Riding on an actuator's carriage, this part interrupts the beams of fixed slot sensors and must keep a limit beam dark for 15 mm after first reaching it, since the carriage can coast that far. It is mounted on a vertical face that spans 48 to 72 mm above the actuator's underside, with M3 threads 57 mm up and 4 mm either side of the middle; a load plate lies across the top of that face. The sensors' slots are 5 mm wide, centred 8.5 mm out from the face, with their floors 30.7 mm and their tops 40 mm up. Dry indoor use, with occasional knocks during refits; 1,500 a year.

A strip of sheet with two bends reaches from the face to the slots. It is laser cut from 1.5 mm stainless steel 304, which needs no coating and can be bent back after a knock.

The blade is 20 mm wide, so the beam stays dark 5 mm longer than the carriage can coast. It hangs in the middle of the 5 mm slot with 1.75 mm on each side. Its tip, at 34.5 mm, reaches 5.5 mm into the slot and stays 3.8 mm off the floor.

The upper end stops at 63 mm, well below the load plate. The step outward lies at 48 mm, level with the face's lower edge, and passes above the sensors. That step is too short for the press brake, so both bends are made over a mandrel, with 1.5 mm inside radius. Rounded corners spare the fitter's hands.

CAD program (CadQuery, mm):

```python
"""Sensor flag. Y = 0 lies on the carriage's vertical face, with the sensors toward -Y; Z = 0 is the actuator's underside."""

import cadquery as cq

CLEAR = {2: 2.4, 2.5: 2.9, 3: 3.4, 4: 4.5, 5: 5.5}
WIDTH = 100
WING_Y = 45
WING_T = 9
WING_OUT = WING_Y + WING_T / 2
SHELF_W = 16
SENSOR_Y = -WIDTH / 2 - SHELF_W / 2
FLAG_W, FLAG_T, BEND_R, FLAG_CORNER_R, FLAG_TIP_R = 20, 1.5, 1.5, 2, 1
FLAG_TOP_Z, FLAG_STEP_Z, FLAG_TIP_Z = 63, 48, 34.5
FLAG_SCREW_XS = (-4, 4)
FLAG_SCREW_Z = 57

blade, outer = SENSOR_Y + WING_OUT + FLAG_T / 2, BEND_R + FLAG_T
side = (
    cq.Workplane("YZ")
    .moveTo(0, FLAG_TOP_Z)
    .lineTo(-FLAG_T, FLAG_TOP_Z)
    .lineTo(-FLAG_T, FLAG_STEP_Z + outer)
    .tangentArcPoint((-BEND_R, -BEND_R))
    .lineTo(blade - FLAG_T + outer, FLAG_STEP_Z + FLAG_T)
    .tangentArcPoint((-outer, -outer))
    .lineTo(blade - FLAG_T, FLAG_TIP_Z)
    .lineTo(blade, FLAG_TIP_Z)
    .lineTo(blade, FLAG_STEP_Z - BEND_R)
    .tangentArcPoint((BEND_R, BEND_R))
    .lineTo(-outer, FLAG_STEP_Z)
    .tangentArcPoint((outer, outer))
    .close()
)
screws = (
    cq.Workplane("XZ")
    .pushPoints([(x, FLAG_SCREW_Z) for x in FLAG_SCREW_XS])
    .circle(CLEAR[3] / 2)
    .extrude(FLAG_T)
)
flag = (
    side.extrude(FLAG_W / 2, both=True)
    .faces(">Z").edges("|Y").fillet(FLAG_CORNER_R)
    .faces("<Z").edges("|Y").fillet(FLAG_TIP_R)
    .cut(screws)
)

result = flag
```
